The moving part of a chest's front fastening hangs from the lid and snaps under a nose on the base. Our datum is the line where lid and base meet.

On the lid, a housing 8 mm wide has a window in each side, from 4.3 to 6.6 mm above the line and reaching 2.5 mm out from the lid's plate. The part turns in these windows and slides in them. A spring inside draws it up, with about 4 N at rest and 8.5 N after 0.8 mm. The lid's face leans back by 7° from the base's.

The nose is 8 mm wide, with a round lower end 7 mm below the line. Plates on both faces stand 1.2 mm proud. Once snapped on, the part should hold the spring 0.25 mm from rest.

One fingertip works it, with 15 N at most. A full chest lifted by the lid pulls on it with 20 N. Old-brass look, no sharp edges, 50,000 a year.

One flat pressing can be both pivot and latch. I use 0.76 mm DC01 steel, tumbled, brass plated and darkened.

The eye is 8.6 mm wide, which leaves 0.3 mm either side of housing and nose, and its lower end is round to match the nose. It ends 12.9 mm from the crossbar's middle. That is 0.25 mm short of the nose with the bar at rest, so the spring stays pulled.

The crossbar is 1.5 mm wide. It can slide 0.8 mm in the windows, and its 1.68 mm diagonal turns freely there. Under 20 N it sees 10 × 1.9 / (0.76 × 1.5² / 6) = 67 MPa beside the housing. The arms are 2.7 mm wide, for 14 mm overall.

Below the eye the tip narrows to a rounded point and is bent out by 35°, so that a fingertip gets behind it. The force to snap it on and off is still to be tested.

The model, in CadQuery:

```python
"""Loop. About the middle of its crossbar, hanging shut."""

from math import cos, radians, sin
import cadquery as cq

FLANK_LEAN = 7
SIN, COS = sin(radians(FLANK_LEAN)), cos(radians(FLANK_LEAN))
PLATE_H = 1.2
NOSE_END = 7
LOOP_T = 0.76
LOOP_W = 14
LOOP_CORNER = 3
EYE_W = 8.6
BAR_W = 1.5
DRAW = 0.25
WINDOW_END = 6.6
WINDOW_R = 0.3
EYE_END = WINDOW_END - BAR_W / 2 - DRAW + (NOSE_END + (PLATE_H + LOOP_T) * SIN) / COS
TIP_START = EYE_END + 1.3
TIP_L, TIP_ANGLE, TIP_BEND_R, TIP_R = 4.5, 35, 0.8, 2  # pointed, and bent out for a fingertip


def bent(centre, radius, thickness, start, angle):
    """Section of a bend: a piece of a ring, from its inner radius outward."""

    def at(r, a):
        return centre[0] + r * cos(radians(a)), centre[1] + r * sin(radians(a))

    outer = radius + thickness
    middle, end = start + angle / 2, start + angle
    return (
        cq.Workplane("YZ")
        .moveTo(*at(radius, start))
        .threePointArc(at(radius, middle), at(radius, end))
        .lineTo(*at(outer, end))
        .threePointArc(at(outer, middle), at(outer, start))
        .close()
    )


eye = (
    cq.Workplane("XY", origin=(0, EYE_W / 2 - EYE_END, 0))
    .box(EYE_W, EYE_END - EYE_W / 2 - BAR_W / 2, 2 * LOOP_T, centered=(True, False, True))
    .edges("|Z and >Y")
    .fillet(WINDOW_R)
    .union(
        cq.Workplane("XY", origin=(0, EYE_W / 2 - EYE_END, 0))
        .circle(EYE_W / 2)
        .extrude(LOOP_T, both=True)
    )
)
plate = (
    cq.Workplane("XY", origin=(0, -TIP_START, 0))
    .box(LOOP_W, TIP_START + BAR_W / 2, LOOP_T, centered=(True, False, True))
    .edges("|Z and >Y")
    .fillet(LOOP_CORNER)
    .cut(eye)
)

centre = (-TIP_START, LOOP_T / 2 + TIP_BEND_R)
bend = bent(centre, TIP_BEND_R, LOOP_T, -90 - TIP_ANGLE, TIP_ANGLE).extrude(LOOP_W / 2, both=True)

# finger tip
tip_sin, tip_cos = sin(radians(TIP_ANGLE)), cos(radians(TIP_ANGLE))
tip_plane = cq.Plane(
    origin=(
        0,
        centre[0] - (TIP_BEND_R + LOOP_T) * tip_sin,
        centre[1] - (TIP_BEND_R + LOOP_T) * tip_cos,
    ),
    xDir=(1, 0, 0),
    normal=(0, tip_sin, tip_cos),
)
tip = (
    cq.Workplane(tip_plane)
    .polyline([(LOOP_W / 2, 0), (-LOOP_W / 2, 0), (0, -TIP_L)])
    .close()
    .extrude(LOOP_T)
    .edges("<Y")
    .fillet(TIP_R)
)

result = plate.union(bend).union(tip)
```
